The lift cylinder of a pallet truck pushes the fork frame up through a 25 mm pin, and a pair of these lugs passes that push to the heel plate. The pair shares 28.6 kN upward at the relief valve's setting.

From the pin's axis, the heel plate's face is 48 mm behind. A 15 mm rail, welded to the same plate, has its underside 35 mm above, with a 9 mm access hole over each lug. The ram's eye is 28 mm wide, with 2 mm free to each lug. With the forks down, the cylinder's barrel, 60 mm in diameter on the same centre line, ends 35 mm below the axis. The ram itself is 45 mm in diameter up to 29 mm below the axis, and tapers from there to 26 mm in diameter at 27 mm below. Two link lugs further out have 25 mm bores on the same axis, and all four must line up after welding. The pin must stay put. We build 300 trucks, so 600 lugs, a year.

This is a short bracket on the heel, pushed up by 14.3 kN at 48 mm from its root. I laser cut it from 15 mm S355 and weld it to heel plate and rail.

The ram and the barrel decide the outline. The lug's nose ends 26 mm below the axis, 9 mm above the barrel but only 1.6 mm above the ram's tapered shoulder, which reaches under the lug's inner face. So the nose can't go lower. Behind the barrel the lug runs on down the heel plate as a narrow foot, only 16 mm deep, so that its weld is 135 mm long.

The weakest section is where nose meets foot. There it is 61 mm high and the moment is 14.3 kN × 32 mm = 458 Nm, which gives 49 MPa without counting the rail.

The bore is 25 mm, the same as in the link lugs, so one reamer passes through all four after welding. The program shows it finished: the laser must cut it at 24 mm, to leave the reamer 0.5 mm a side. An M5 thread runs from the bore to the top edge, under the rail's hole. A set screw there holds the pin.

The part in CadQuery (millimetres):

```python
"""Ram lug. x runs back from the truck's nose, y up from the floor; the pin's axis is at x = 395, y = 500."""

import cadquery as cq

HEEL = 455
HEEL_T = 12
HEEL_Y = HEEL - HEEL_T
RAM_Y = 395
RAM_HEAD = 500
RAM_LUG_T = 15
RAIL_Z = 535
SET_SCREW = 5


def set_screw_hole(centre):
    """A thread from a pin's bore to the outside."""
    return cq.Workplane("XZ", origin=centre).circle(SET_SCREW / 2).extrude(-36)


lug = (
    cq.Workplane("XY")
    .polyline([
        (HEEL_Y, 400),
        (HEEL_Y, RAIL_Z),
        (RAM_Y - 24, RAIL_Z),
        (RAM_Y - 24, RAM_HEAD - 26),
        (427, RAM_HEAD - 26),
        (427, 420),
    ])
    .close()
    .moveTo(RAM_Y, RAM_HEAD)
    .circle(25 / 2)
    .extrude(RAM_LUG_T)
)
lug = lug.edges(cq.selectors.NearestToPointSelector((RAM_Y - 24, RAM_HEAD - 26, RAM_LUG_T / 2))).fillet(16)
lug = lug.edges(cq.selectors.NearestToPointSelector((427, RAM_HEAD - 26, RAM_LUG_T / 2))).fillet(8)
lug = lug.cut(set_screw_hole((RAM_Y, RAM_HEAD, RAM_LUG_T / 2)))

result = lug
```
